The left column of a painting machine needs a front skin, 200 a year, painted after welding. Measure x outward from the edge of the machine's opening and z from the floor, in mm. A cheek sheet at x = 399 and a bevel sheet on the inner side are welded to its edges. Their front edges stand upright from z = 90 to 1175, come forward 28 by z = 1255, then lean back to 30 behind the upright face at z = 1900. The bevel meets the skin at x = 45 on the upright part, 68 at the crown and 20 at the top. Behind the skin, a tinted pane 90 x 630 is to show, centred at x = 224, z = 770; two foam tapes 12 wide, 76 apart between centres, hold it. Low down, the cabinet needs 40 cm² of air inlet, too narrow for a finger.

The skin is a single-curved surface, so one sheet of 1 mm DC01 makes it: laser cut, folded at z = 1175 and rolled to a 60 radius at the crown. The soft radius avoids a hard crease where the lean reverses. Its inner edge is cut to the bevel's line, and its outer edge ends at the cheek.

Air enters through 18 upright slots of 7 x 40. Each has 2.7 cm², so together they give 48 cm², and 7 mm keeps fingers out. They stand at 16 pitch on an arc of 290 radius, which leaves 9 of metal between them.

The pane shows through two slots of 10 x 600, 50 apart. Their outer edges stop 2 short of the tapes, so no adhesive is seen, and a 40 wide web between them keeps the sheet flat.

CAD program (CadQuery, mm):

```python
"""Left fascia. The edge of the opening is at x = 0, and outward is -x."""

import math
import cadquery as cq

Z = cq.Vector(0, 0, 1)
FOOT_H = 90
COLUMN_W = 400
COLUMN_T = 1
COLUMN_TOP = 1900
STEP_Z, CROWN_Z, CROWN_Y, CROWN_R, LEAN_Y = 1175, 1255, -28, 60, 30
BEVEL_W, BEVEL_D, FASCIA_D = 45, 55, 78
VENT_X, VENT_Z, VENT_COUNT, VENT_PITCH, VENT_W, VENT_H, VENT_ARC = 224, 268, 18, 16, 7, 40, 290
STRIP_Z = 770
STRIP_H = 600
STRIP_W = 10
STRIP_GAP = 50


def about(size, middle=0):
    return middle - size / 2, middle + size / 2


def outline(*points):
    """A polygon; a third number rounds that corner."""
    corners = [p[:2] for p in points]
    sketch = cq.Sketch().polygon(corners + corners[:1])
    for p in points:
        if len(p) > 2:
            sketch = sketch.reset().vertices(cq.NearestToPointSelector((*p[:2], 0))).fillet(p[2])
    return sketch.reset()


def folded(t, *points):
    """Section of a bent sheet whose metal lies left of the line. The inside radius is t unless a point's third number gives its own."""
    line = [cq.Vector(*p[:2]) for p in points]
    normals = [Z.cross(b - a).normalized() for a, b in zip(line, line[1:])]
    near, far = [], []
    for p, at, a, b in zip(points, line, normals[:1] + normals, normals + normals[-1:]):
        twin = at + (a + b) * (t / (1 + a.dot(b)))
        r = p[2] if len(p) > 2 else t
        turn = a.cross(b).z
        near.append((at.x, at.y, r + t * (turn > 0))[: 3 if turn else 2])
        far.append((twin.x, twin.y, r + t * (turn < 0))[: 3 if turn else 2])
    return outline(*near, *far[::-1])


COLUMN_OUT = COLUMN_W - COLUMN_T
FACE_LINE = ((LEAN_Y, COLUMN_TOP), (CROWN_Y, CROWN_Z, CROWN_R), (0, STEP_Z), (0, FOOT_H))
BEVEL_SLOPE = BEVEL_W / (BEVEL_D - COLUMN_T)
BEVEL_TOP = BEVEL_W - LEAN_Y * BEVEL_SLOPE


def fascia():
    """The blue front with its brow and its arc of vents."""
    crown = (-(BEVEL_W - CROWN_Y * BEVEL_SLOPE), CROWN_Z, CROWN_R / BEVEL_SLOPE)
    vents = [(k - (VENT_COUNT - 1) / 2) * VENT_PITCH for k in range(VENT_COUNT)]
    front = cq.Workplane("YZ").placeSketch(folded(COLUMN_T, *FACE_LINE)).extrude(-COLUMN_OUT)
    edge = outline(
        (0, 0),
        (-BEVEL_W, 0),
        (-BEVEL_W, STEP_Z),
        crown,
        (-BEVEL_TOP, COLUMN_TOP + 1),
        (0, COLUMN_TOP + 1),
    )
    bevel = cq.Workplane("XZ").placeSketch(edge).extrude(FASCIA_D, both=True)
    slots = (
        cq.Workplane("XZ")
        .pushPoints([(-VENT_X - u, VENT_Z - VENT_ARC + math.sqrt(VENT_ARC**2 - u**2)) for u in vents])
        .slot2D(VENT_H, VENT_W, 90)
        .extrude(-COLUMN_T)
    )
    return front.cut(bevel).cut(slots)


strips = (
    cq.Workplane("XZ")
    .pushPoints([(x, STRIP_Z) for x in about(STRIP_GAP, -VENT_X)])
    .slot2D(STRIP_H, STRIP_W, 90)
    .extrude(-COLUMN_T)
)

result = fascia().cut(strips)
```
